- Sliding half of a friction strut that holds a toy crane's boom. Two per toy, 100,000 a year.
- Datum: the barrel's pivot. The barrel's bore has a step at 38 mm. On the pivot's side it is 2.75 mm at the step and widens to 3.4 mm at the pivot; on the other side it is 2.15 mm at the step and widens to 2.7 mm at the mouth.
- A silicone tube with a 1.5 mm bore, 7 mm long, sits near the barrel's mouth and has to grip the rod.
- The rod is pushed in from the pivot end, through the tube, into a plastic yoke. The yoke's socket is 1.4 mm in diameter and 6.4 mm deep, with a tapered mouth that starts at 2 mm.
- With the strut at its longest, the socket's mouth is 93.6 mm from the datum, and the rod must stop against the step.
- Stroke 26 mm, load up to 14 N while the boom is being moved, handled by children. The sliding surface is visible.

The rubber grips by being stretched, so a 2 mm shank in a 1.5 mm bore gives the friction. But the rod also has to pass through that tube without tearing it. Its last 5 mm are therefore only 1.4 mm thick, with a 1 mm taper that opens the tube gradually. The same thin tip fits the yoke's socket, where a rolled knurl holds it.

At the other end a 2.6 mm head runs in the wide bore and catches on the step. From step to socket mouth is 93.6 - 38 = 55.6 mm. With 6 mm in the socket, the rod is 61.6 mm long under the head.

The material is drawn 304 stainless wire. The shank slides bare through rubber and is in sight, and it needs no plating that could wear off. Cold heading forms the head, and the tip is turned down.

CAD program (CadQuery, mm):

```python
"""Strut rod. z = 0 is the underside of the head, 38 mm from the barrel's pivot when the strut is at its longest; the shank points to -z."""

import cadquery as cq
from math import cos, dist, radians, sin

TIGHT = 0.02  # a pin's rolled knurl stands 0.1 over its hole; the whole shank is drawn TIGHT over it
PIN_HEAD_H = 0.8
FOOT = (21, 38.5)
BOOM_LOW = 20
YOKE_PIVOT = (82.5, 7.5)
STRUT_BASE = (-6, 58.6)
ROD = 2
SOCKET = 9.5
ROD_HEAD, ROD_STOP, ROD_TIP, SOCKET_DEEP = 2.6, 38, 1.4, 6  # the head stops on a step in the barrel; the tip is 1.5 over its knurl, just the bore of the silicone tube


def on_boom(x, z, angle):
    a = radians(angle)
    return FOOT[0] + x * cos(a) - z * sin(a), FOOT[1] + x * sin(a) + z * cos(a)


def strut_length(angle):
    return dist(STRUT_BASE, on_boom(*YOKE_PIVOT, angle))


ROD_L = strut_length(BOOM_LOW) - ROD_STOP - SOCKET + SOCKET_DEEP


def pin_profile(length, d, head, tip):
    r, t = (d + TIGHT) / 2, (tip + TIGHT) / 2
    taper = [(t, SOCKET_DEEP - 1 - length), (r, SOCKET_DEEP - length)]
    return [(0, -length), (t - 0.2, -length), (t, 0.4 - length), *taper, (r, 0), (head / 2, 0), (head / 2, PIN_HEAD_H - 0.4), (head / 2 - 0.5, PIN_HEAD_H), (0, PIN_HEAD_H)]


def make_pin(*sizes):
    return cq.Workplane("XZ").polyline(pin_profile(*sizes)).close().revolve(360, (0, 0), (0, 1))


result = make_pin(ROD_L, ROD, ROD_HEAD, ROD_TIP)
```
